The pointer of a rev counter, its return spring and its drive disc all sit on one thin spindle that turns through about 257 degrees. Please design it, for 40,000 a year.

Distances run from the front tip. The pointer's hub takes 0 to 3 mm; its bore tapers 1:50 from 1.00 mm at the front, and it is pushed on by thumb. A fixed bush has a 1.2 mm bore from 5.7 to 6.7, then a 2.2 mm well from 6.7 to 9.2 that holds damping oil by capillarity. The floor of the well limits forward float to 0.07 mm. A spring collet with a 2.00 mm bore sits at 11.0 to 14.2, and the disc's hub, also 2.00, at 18.3 to 20.8. The rear end runs in a spinning brass cup: bore 1.2, mouth at 22.95, conical 118 degree seat 1.5 mm deeper.

The load is 3 g of parts. Full-scale torque is only 0.28 N mm, so friction counts.

Small pivots keep friction down: 0.03 N x 0.2 x 0.58 mm is 0.0035 N mm, about 1% of full scale. Pivots of 1.16 mm need a hard surface, so I use 420 stainless, turned with grinding stock, hardened and ground.

The collet and the disc's hub must land at exact heights. A 2.8 mm collar, 4.1 long, stands between them, and each is pressed on from its own end until it stops there. Their seats are 2.015, a 0.015 interference.

Ahead of the collet seat, a 1.96 journal runs through the oil well with 0.12 mm all round. Its front shoulder, at 6.77, is the forward stop. The tip is tapered 1:50 from 1.01 mm over 4 mm, so the pointer's hub grips before it is fully home.

The rear pivot is bevelled to a 0.2 mm flat, which meets the cup's cone on a very small circle. The spindle is 24.75 mm long overall.

The part in CadQuery (millimetres):

```python
"""Spindle. Collet and disc hub are pressed on from opposite ends, each up to the collar."""

from math import radians, tan
import cadquery as cq

BACK_Z = 47
CASE_T = 0.8
MOUNT_GAP = 2.6
TRAY_H = 7.5
PLAY = 0.04
EDGE = 0.15
SPINDLE_TIGHT = 0.015
TAPER_TIGHT = 0.01  # the pointer right home; a thumb's push stops up to 0.5 short, and holds 19 N mm
SHAFT_FLOAT = 0.05
SPINDLE_FLOAT = 0.07
DRILL_POINT = tan(radians(31)) / 2  # height of a 118 degree point, in diameters
COLLAR_H = 1.5
RECESS_DEPTH = 1
MAGNET_T = 4
ROTOR_PLATE_T = 1.5
SHUNT_T = 0.5
THRUST_T = 0.3
CUP_DEPTH = 1.5
DISC_T = 0.5
DISC_GAP = 0.65
SPINDLE_D, SPINDLE_COLLAR_D, PIVOT_D, POINT_D, FOOT_L = 2, 2.8, 1.2, 0.2, 2.5
CAP_BORE, CAP_H, TIP_L, TAPER = 1, 3, 4, 1 / 50  # pointer hub and spindle share this pin taper
HUB_H = 2.5
WELL_DEPTH = 2.5
COLLET_H = 3.2
COLLET_GAP = 0.8
PLATE_Z = 15.5
PLATE_T = 1
POINTER_Z = 9.3
FRAME_Z = BACK_Z - CASE_T - MOUNT_GAP
COLLAR_Z = FRAME_Z - TRAY_H - SHAFT_FLOAT - THRUST_T
ROTOR_Z = COLLAR_Z - COLLAR_H - ROTOR_PLATE_T - MAGNET_T - SHUNT_T
DISC_Z = ROTOR_Z - DISC_GAP - DISC_T
SPINDLE_Z = POINTER_Z - CAP_H
JOURNAL_Z = PLATE_Z - WELL_DEPTH + SPINDLE_FLOAT
COLLET_Z = PLATE_Z + PLATE_T + COLLET_GAP
POINT_Z = ROTOR_Z + RECESS_DEPTH + CUP_DEPTH + (PIVOT_D - POINT_D) * DRILL_POINT
TIP_D = CAP_BORE + TAPER_TIGHT
SPINDLE_STEPS = ((PIVOT_D - PLAY, JOURNAL_Z - SPINDLE_Z - TIP_L), (SPINDLE_D - PLAY, COLLET_Z - JOURNAL_Z),
                 (SPINDLE_D + SPINDLE_TIGHT, COLLET_H), (SPINDLE_COLLAR_D, DISC_Z - HUB_H - COLLET_Z - COLLET_H),
                 (SPINDLE_D + SPINDLE_TIGHT, POINT_Z - FOOT_L - DISC_Z + HUB_H), (PIVOT_D - PLAY, FOOT_L))


def turned(steps, z=0):
    """A round body of (diameter, length) steps that rise from z."""
    points = [(0, z)]
    for diameter, length in steps:
        points += [(diameter / 2, z), (diameter / 2, z + length)]
        z += length
    points.append((0, z))
    return cq.Workplane("XZ").polyline(points).close().revolve(360, (0, 0, 0), (0, 1, 0))


tip = cq.Workplane(obj=cq.Solid.makeCone(TIP_D / 2, (TIP_D + TAPER * TIP_L) / 2, TIP_L))
spindle = tip.union(turned(SPINDLE_STEPS, TIP_L))
rims = spindle.edges("%CIRCLE")
outer = [rims.edges(f">>Z[{level}]").edges(cq.selectors.RadiusNthSelector(-1)).val() for level in (0, 2, -2)]
spindle = spindle.newObject(outer).chamfer(EDGE)
spindle = spindle.faces(">Z").edges().chamfer((PIVOT_D - PLAY - POINT_D) / 2)

result = spindle
```
